Design the serving tray for a robot waitress. It must hold a 280 mm plate and an 80 mm glass side by side, 5 kg in all, and be light enough to carry to the sink every evening.

It rests on a flat frame, 424 mm wide, that reaches 115 mm ahead of the tray's middle and 115 mm behind. Two runners, 5 mm thick, are glued to its underside 130 mm to either side of the middle, from 71.5 ahead to 101.5 behind. Their rear ends hook under the frame's back bar, which keeps the tray from tipping when someone leans on its front edge. The robot's body stands 194 mm behind the middle at rim height, and the lower tray lies between two walls, 226 mm to either side. When the robot turns, it does so about a point 265 mm behind the tray's middle, and nothing may reach further than 550 mm from there.

Guests lean on the front edge with 100 N. There are two on each robot, so 400 a year.

A shallow dish with one open side suits sheet forming, and 400 a year pay for a simple plug but hardly for an injection mould. The tray is ABS, 3 mm thick, drawn over the plug. Its rim is then routed and rounded by 2 mm for the hands.

It measures 450 × 364 × 20 mm, which leaves 12 mm to the body behind and 1 mm to the wall at each side. The walls slope inward by 11 mm so that the tray comes off the plug. The flat floor is still about 408 × 322 mm, enough for plate and glass, and its underside is plain for the glued runners.

The 62 mm corner radii bring the furthest point to 480 mm from the turning centre; square corners would reach 500.

The front edge stands 67 mm beyond the frame. The hand's 6.7 N m gives about 11 MPa even if the floor worked without its walls and rim.

The model, in CadQuery:

```python
"""Tray."""

import math
import cadquery as cq

TRAY_W, TRAY_D, TRAY_R, TRAY_H, TRAY_T = 450, 364, 62, 20, 3
TRAY_RIM, TRAY_SLOPE, RIM_ROUND = 7, 11, 2  # width of the rounded rim, and how far the wall draws in below it


def tray_body(wall=0):
    """All that lies above the tray's underside, or with wall above its top; the rim's top is at z = 0."""
    lean = wall * math.tan(math.atan2(TRAY_H - TRAY_T, TRAY_SLOPE) / 2)
    mouth = TRAY_RIM - TRAY_T * math.tan(math.atan2(TRAY_H - TRAY_T, TRAY_SLOPE) / 2) + lean
    sections = [
        cq.Sketch()
        .rect(TRAY_W - 2 * inset, TRAY_D - 2 * inset)
        .vertices()
        .fillet(TRAY_R - inset)
        .moved(cq.Location((0, 0, z)))
        for z, inset in ((wall - TRAY_H, mouth + TRAY_SLOPE), (wall - TRAY_T, mouth))
    ]
    above = cq.Workplane(origin=(0, 0, wall - TRAY_T)).box(
        TRAY_W + 40, TRAY_D + 40, 20, centered=(True, True, False)
    )
    body = (
        cq.Workplane()
        .placeSketch(*sections)
        .loft(ruled=True)
        .faces("<Z")
        .edges()
        .fillet(8 - wall)
        .union(above)
    )
    ledge = body.faces("|Z").faces("<Z[1]").val()
    return body.newObject(ledge.innerWires()).edges().fillet(RIM_ROUND + wall)


tray = (
    cq.Workplane()
    .rect(TRAY_W, TRAY_D)
    .extrude(-TRAY_H - 1)
    .edges("|Z")
    .fillet(TRAY_R)
    .intersect(tray_body())
    .cut(tray_body(TRAY_T))
)
rim = tray.faces(">Z").val().outerWire()
result = tray.newObject([rim]).edges().fillet(RIM_ROUND)
```
